This is the sensing element of a motor overload relay, one per phase: 60,000 a year. It hangs in a shaft and bends as motor current warms it. At 16 A it runs about 85 K above the surrounding air, and must then have moved about 3.5 mm at the trip slide.

Datum: the flat underside of the brass terminal that it is welded to; distances run down.
- The terminal's flat ends 4 mm from the element's centreline on one side and runs on to the motor screw on the other. Towards the trip direction, 7.6 mm is free under it.
- 3.75 to 21.25 mm: an insulated heater coil surrounds the element. Its end is welded on at 25 mm and feeds in the current.
- 49.75 mm: middle of the slide, 1.5 mm thick. The element works in a hole 4 mm wide there and pushes with about 2 N, an estimate.
- The shaft is 12.4 × 19.5 mm, with room for 9 mm of swing at the free end.

After assembly, the free end is set to a gauge from below, without disturbing the rest.

Movement at the slide decides the strip. I take bimetal with a specific deflection of 21 × 10⁻⁶ per kelvin, 1.2 mm thick. Its free length down to the slide is 49.75 − 1.2 = 48.5 mm, so at 85 K it moves 21 × 10⁻⁶ × 85 × 48.5² / 1.2 = 3.5 mm.

It must also push. At 8 mm wide its stiffness is about 3 × 135,000 × 1.15 / 48.5³ = 4 N/mm, so the slide's 2 N costs about 0.5 mm of flex. The 8 mm also brings its edge level with the end of the terminal's flat.

The top is bent over as a foot that reaches 6.5 mm from the strip's middle plane, towards the trip side. This gives a flat area for spot welds, which heat only a small spot and leave the strip's temper. The bend's inside radius equals the thickness.

The high-expansion layer is on the outside of the bend, facing away from the trip side. The other way round, the element would bend away from the slide and never trip. The solid doesn't show the bimetal's two layers, so a note in the program names the side, for the drawing to repeat. The flat blank has the same outline either way up, so the strip is ordered with one face marked all along, and every blank carries the mark. An offcut of each coil is warmed before any are bent, to show which side the mark is on: the side that turns hollow is the inside of the bend.

The last 11 mm narrow to a finger 3 mm wide. It passes the slide's hole with 0.5 mm a side and ends 3 mm below the slide, within reach of a tool. It must be tilted to the gauge, not pushed. A push at the tip has a lever of 11 mm to the finger's root but 52 mm to the foot, so it stresses the 8 mm strip 52 / 11 × 3 / 8 = 1.8 times as much as the finger and bends the strip first. A slotted key that grips the tip and is tilted puts the same moment on both. The finger then yields at 3/8 of what the strip bears, and the strip stays as it was.

The piece is blanked with its finger, then bent.

The part in build123d (millimetres):

```python
"""Bimetal. Its foot is welded under the load terminal; the finger at its free end passes through the slide.

Z runs up, with the brief's datum, the terminal's underside, at z = 14.5 (LOAD_Z). The trip side is +X.
The bimetal's high-expansion layer is on the outside of the bend, which faces -X on the hanging strip.
"""

from build123d import *

PITCH = 20
LOAD_Z = 14.5
BIMETAL_T, BIMETAL_W, BIMETAL_X, BIMETAL_FOOT, BIMETAL_END, FINGER_W, FINGER_L = 1.2, 8, -1, 6.5, -39, 3, 11


def mirrored(right):
    """A whole outline from the corners of its right half."""
    return right + [(-x, *rest) for x, *rest in reversed(right) if x]


def profile(corners, plane=Plane.XY):
    """A sketch through corners (x, y, radius)."""
    with BuildSketch(plane) as sketch:
        Polygon(*[c[:2] for c in corners], align=None)
        for x, y, r in corners:
            if r:
                fillet(sketch.vertices().sort_by_distance((x, y, 0))[0], r)
    return sketch.sketch


def folded(middle, t, r, width, plane):
    """Sheet bent along its middle line, with inside radius r."""
    with BuildSketch(plane) as section:
        with BuildLine():
            FilletPolyline(*middle, radius=r + t / 2)
        trace(line_width=t)
    extrude(section.sketch, width / 2, both=True)


BIMETAL_LINE = [(BIMETAL_X, BIMETAL_END), (BIMETAL_X, LOAD_Z - BIMETAL_T / 2), (BIMETAL_X + BIMETAL_FOOT, LOAD_Z - BIMETAL_T / 2)]


def bimetal_outline(start, end):
    return mirrored([(FINGER_W / 2, start, 0.6), (FINGER_W / 2, start + FINGER_L, 1), (BIMETAL_W / 2, start + FINGER_L, 0.6), (BIMETAL_W / 2, end, 0)])


with BuildPart() as strip:
    folded(BIMETAL_LINE, BIMETAL_T, BIMETAL_T, BIMETAL_W, Plane.XZ)
    extrude(profile(bimetal_outline(BIMETAL_END, LOAD_Z), Plane.YZ), PITCH, both=True, mode=Mode.INTERSECT)

result = strip.part
```
